The carriages of a gantry drive themselves along a toothed track 5.76 m long, made of four equal racks end to end. Design one.

The pinion has 25 teeth of module 2, 20 degrees, straight, 24 wide. Peak force along the track is 1,100 N, and a pinion must cross the joints without a step.

Each rack lies on its own steel pad, 1,438.8 long. From the rack's pitch line, a shoulder on the pad stands 22 behind, and fifteen M6 threads lie 14 behind, every 100 mm, the first 19.4 from the pad's end. A belt pulley turns 25.5 mm out from the pad's face.

Our shop can hob and harden teeth but not grind their flanks. Chips may reach the track; an oiled felt pinion lubricates it. Make 160 a year.

With a pitch of 6.283, 229 teeth give 1,438.8 mm, which matches the pad. Both ends are ground to the middle of a tooth gap, so two racks butt with the pitch unbroken and all four are the same part.

The section is 24 x 24. The width equals the pinion's and stays 1.5 short of the pulley. Tooth bending is about 1,100 / (24 x 2 x 0.45) = 51 N/mm², so wear matters more than strength. I use C45, with hobbed and induction-hardened teeth. The sides are ground after hardening; the flanks stay as hobbed, with the tooth thinned by 0.08 for play.

The back bears on the shoulder, which takes the force that pushes rack and pinion apart. Fifteen M6 screws sit in counterbores 7 deep, with 6 mm of steel between them and the tooth roots. Two reamed 6 mm holes take dowels once the rack is lined up.

The part in CadQuery (millimetres):

```python
"""Bridge rack."""

import math
import cadquery as cq

MODULE = 2
BACKLASH = 0.08
TOOTH_PITCH = math.pi * MODULE
RACK, RACK_BACK, RACK_HOLE = 24, 22, 14  # square; back and screws from the pitch line
SCREW_PITCH = 100
RAIL_DOWEL, RAIL_DOWEL_OFF = (6, 30), 22  # beside the end screws; once a rail or rack is screwed down, its pad is drilled and reamed through its holes
Y_RACK_TEETH = 229
Y_RAIL_L = Y_RACK_TEETH * TOOTH_PITCH
CLEAR = {4: 4.5, 5: 5.5, 6: 6.6, 8: 9, 10: 11, 12: 13.5, 20: 22}
COUNTERBORE = {4: 8, 5: 10, 6: 11, 8: 15, 10: 18, 12: 20}


def row(count, middle=0, pitch=SCREW_PITCH):
    return [middle + (k - (count - 1) / 2) * pitch for k in range(count)]


def rack_outline(teeth, back):
    """Teeth toward +y on a pitch line at y = 0, with half a gap at each end."""
    lean, half, root = math.tan(math.radians(20)), (TOOTH_PITCH / 2 - BACKLASH) / 2, 1.25 * MODULE
    tooth = [(half + root * lean, -root), (half - MODULE * lean, MODULE), (MODULE * lean - half, MODULE), (-half - root * lean, -root)]
    flanks = [((k - 0.5) * TOOTH_PITCH + x, y) for k in range(teeth, 0, -1) for x, y in tooth]
    return [(0, -root), (0, -back), (teeth * TOOTH_PITCH, -back), (teeth * TOOTH_PITCH, -root), *flanks]


Y_SCREWS = row(15, Y_RAIL_L / 2)
Y_DOWELS = [Y_SCREWS[0] + RAIL_DOWEL_OFF, Y_SCREWS[-1] - RAIL_DOWEL_OFF]

result = (
    cq.Workplane("XY")
    .polyline(rack_outline(Y_RACK_TEETH, RACK_BACK))
    .close()
    .extrude(RACK)
    .faces(">Z")
    .workplane(origin=(0, 0, RACK))
    .pushPoints([(x, -RACK_HOLE) for x in Y_SCREWS])
    .cboreHole(CLEAR[6], COUNTERBORE[6], 7)
    .faces(">Z")
    .workplane(origin=(0, 0, RACK))
    .pushPoints([(x, -RACK_HOLE) for x in Y_DOWELS])
    .hole(RAIL_DOWEL[0])
)
```
